This ground plane carries four aerial elements in an outdoor wall antenna (10,000 a year, -40 to +60 °C). Coordinates start at its front-face centre: x right, y up, z forward. M6 bolts from behind at (±96, -55) and (±96, 79) take 260 N of wind. Elements centre on (±67, -55) and (±67, 79); clockwise from lower left, their x axes point right, down, left, up. Each needs 2.9 mm screws from behind at (±51, ±51), a 2.3 mm pin soldered from behind at (4, 0), and front M3 screws at (-43.5, ±30) and (17, ±12). Relative to each pin, in plate axes, further M3 screws enter at (±11.5, -29) and (±9, -43), the lower-left set swung 12° clockwise; from centre, four more at (±17, -80) and (±35, -80). Plastic guides lie behind at z -2.6, from x ±124 to ±126, and in front at z 15.6, from x ±130 outwards; walls lie at x ±134 and z -6, end lips at y ±149.5.

The plate must conduct, stay flat and hold 36 M3 screws. I stamp it from 2 mm aluminium 5052-H32, which folds at a radius of one thickness.

It is 266.4 mm wide, 0.8 mm clear of each wall, and 292 mm long, which ends 3.5 mm short of the lips. The sides fold forward to z = 15. They stiffen the plate, run 0.6 mm from the guides and help send the energy forward.

Two millimetres holds only four M3 threads, so the die draws a 1.5 mm collar behind each hole and makes it seven.

At the M6 bolts the sheet is dimpled back 4 mm. The dimples reach the rear wall at z = -6 and leave room for screw heads behind the rest of the plate. Their 8.7 mm holes take clinch nuts.

The solder openings are 6.5 mm, just enough for an iron, because the return current has to flow round them.

CAD program (CadQuery, mm):

```python
"""Reflector. Front face at z = 0, sides folded forward; tapped collars and four dimples for clinch nuts behind"""

import cadquery as cq


def pos(x, y, turn=0):
    return cq.Location((x, y, 0), (0, 0, 1), turn)


def points(places):
    return [p.toTuple()[0][:2] for p in places]


WIDTH = 280
HALF_W = WIDTH / 2 - 3.5
WALL = 2.5
SIDE_PLAY = 0.8
LEAD_PITCH = 52
LEAD_X = [(i - 1.5) * LEAD_PITCH for i in range(4)]
SHEET, REFLECTOR_L, FOLD_H, DIMPLE_D, DIMPLE_H, NUT_HOLE = 2, 292, 15, 20, 4, 8.7
REFLECTOR_W = 2 * (HALF_W - WALL - SIDE_PLAY)
M3 = 3
M3_WIDE = 3.8
COLLAR_H = 1.5
FEED_CLEAR = 6.5  # just wide enough to solder the feed pin from behind: the return current skirts this hole
ARRAY_Y, ELEMENT_XY, BOLT_X = 12, 67, 96
POST_XY = 51
FEED_X = 4
FLARE_X = 10
FLARE_SCREWS = [(7, -12), (7, 12)]
GROUND_X = -51
GROUND_Y = (-30, 30)
FOOT_HOLE = 7.5
BOARD_SCREWS = [(29, -11.5), (29, 11.5)]
CLAMP_SCREWS = [(-9, 0), (9, 0)]
CLAMP_BACK = 43
EDGE_CLAMP_Y = -80
BOARD_TURNS = (-12, 0, 0, 0)  # the lower-left set of screws is swung towards its cable's entry, so that the cable bends gently
POSTS = [(x, y) for x in (-POST_XY, POST_XY) for y in (-POST_XY, POST_XY)]
BRACKET_HOLES = [(x, y) for x in (-BOLT_X, BOLT_X) for y in (-ELEMENT_XY, ELEMENT_XY)]
BOLTS = [(x, ARRAY_Y + y) for x, y in BRACKET_HOLES]
ELEMENTS = [pos(0, ARRAY_Y, -90 * i) * pos(-ELEMENT_XY, -ELEMENT_XY) for i in range(4)]
FEEDS = [e * pos(FEED_X, 0) for e in ELEMENTS]
FLARES = [e * pos(FLARE_X, 0) for e in ELEMENTS]
BOARDS = [pos(x, y, turn - 90) for (x, y), turn in zip(points(FEEDS), BOARD_TURNS)]
GROUNDS = [e * pos(GROUND_X, y) for e in ELEMENTS for y in GROUND_Y]
CLAMPS = [b * pos(CLAMP_BACK, 0, 90) for b in BOARDS] + [pos(x, EDGE_CLAMP_Y) for x in LEAD_X[1:3]]
POST_SCREWS = [e * pos(*p) for e in ELEMENTS for p in POSTS]
M3_SCREWS = [*(g * pos(FOOT_HOLE, 0) for g in GROUNDS),
             *(f * pos(*p) for f in FLARES for p in FLARE_SCREWS),
             *(b * pos(*p) for b in BOARDS for p in BOARD_SCREWS),
             *(c * pos(*p) for c in CLAMPS for p in CLAMP_SCREWS)]
TAPPED = points(M3_SCREWS)

inside = (
    cq.Workplane("XY")
    .box(REFLECTOR_W - 2 * SHEET, REFLECTOR_L, FOLD_H, centered=(True, True, False))
    .edges("|Y and <Z")
    .fillet(SHEET)
)
reflector = (
    cq.Workplane("XY", origin=(0, 0, -SHEET))
    .box(REFLECTOR_W, REFLECTOR_L, FOLD_H + SHEET, centered=(True, True, False))
    .edges("|Y and <Z")
    .fillet(2 * SHEET)
    .cut(inside)
)

collars = (
    cq.Workplane("XY", origin=(0, 0, -SHEET))
    .pushPoints(TAPPED)
    .circle((M3 + SHEET) / 2)
    .extrude(-COLLAR_H)
)
reflector = reflector.union(collars)

cone = cq.Solid.makeCone(DIMPLE_D / 2, DIMPLE_D / 2 + DIMPLE_H, DIMPLE_H, cq.Vector(0, 0, -DIMPLE_H))
dimples = cq.Workplane("XY").pushPoints(BOLTS).eachpoint(lambda loc: cone.moved(loc))
reflector = reflector.union(dimples.translate((0, 0, -SHEET))).cut(dimples)

for places, d in (
    (TAPPED, M3),
    (points(POST_SCREWS), M3_WIDE),
    (BOLTS, NUT_HOLE),
    (points(FEEDS), FEED_CLEAR),
):
    reflector = reflector.copyWorkplane(cq.Workplane("XY")).pushPoints(places).hole(d)

result = reflector
```
